A toothed belt lifts a delivery robot's door. Its upper wheel needs a mount that also lets the fitter tension the belt.

- The mount goes on the outer face of an upright, a 20 × 20 mm aluminium profile with a 6 mm slot down its middle. M5 nuts fit the slot.
- The wheel's axle is an M5 screw, square to that face, 52 mm behind the slot's centre line. The belt runs 9 mm inboard of the face.
- The belt pulls the axle straight down with up to about 140 N: the drive can lift with 68 N, and both runs of the belt over the wheel carry that.
- The axle must move up and down to take up the belt, and then stay put.
- A moving part of the door, which ends 42 mm behind the slot's centre line, passes with its inner face 9 mm outboard of the upright's face.
- Indoors. One per robot, 1,500 robots a year.

The upright's slot already runs the way the belt must be tensioned, so the mount is a flat plate that slides along it. The fitter pulls it up and tightens two M5 screws. No slot or tensioning screw is needed in the plate itself.

The pull of 140 N at 52 mm tries to turn the plate with 7.3 N m. Two screws 30 mm apart hold it with about 240 N each. The belt also runs inboard of the plate, which twists it by roughly 1.5 N m. In 3 mm steel that is about 28 MPa beside the axle hole, the weakest loaded section.

The shape follows the load: 50 mm high at the upright, tapering to 16 mm at the tip beyond the axle. At 3 mm, plate and low screw heads stay within the 9 mm that the door leaves. It is cut by laser from mild steel, tumbled and zinc plated.

The part in FreeCAD (millimetres):

```python
"""Idler plate. Its origin is on the axle, in the plane of the upright's outer face; x runs to the rear, y up and z outboard, so the slot's centre line is at x = -52."""

import FreeCAD as App
import Part
from FreeCAD import Vector

CLEAR = {3: 3.4, 4: 4.5, 5: 5.5, 6: 6.6}  # ISO 273, medium
DECK_T = 3
UPRIGHT_Y = (-110, 130)
BELT_Y = -58
BELT_PITCH = 3
BELT_L = 900
PULLEY_TEETH = 20
PULLEY_Z = 275
IDLER_Z = PULLEY_Z + (BELT_L - PULLEY_TEETH * BELT_PITCH) / 2
IDLER_SCREW_Z = (IDLER_Z - 15, IDLER_Z + 15)


def outline(points, r=0):
    wire = Part.makePolygon([Vector(a, b, 0) for a, b in [*points, points[0]]])
    plate = Part.Face(wire).extrude(Vector(0, 0, DECK_T))
    if r:
        corners = [e for e in plate.Edges if e.BoundBox.ZLength > DECK_T / 2]
        plate = plate.makeFillet(r, corners)
    return plate


def holes(points, d, depth):
    return [Part.makeCylinder(d / 2, depth, Vector(a, b, 0)) for a, b in points]


y = UPRIGHT_Y[0] - BELT_Y
p = outline([(y - 9, -25), (y + 12, -25), (10, -8), (10, 8), (y + 12, 25), (y - 9, 25)], 4)
p = p.cut(holes([(y, z - IDLER_Z) for z in IDLER_SCREW_Z], CLEAR[5], DECK_T))
p = p.cut(holes([(0, 0)], CLEAR[5], DECK_T))

result = p
Part.show(result)
```
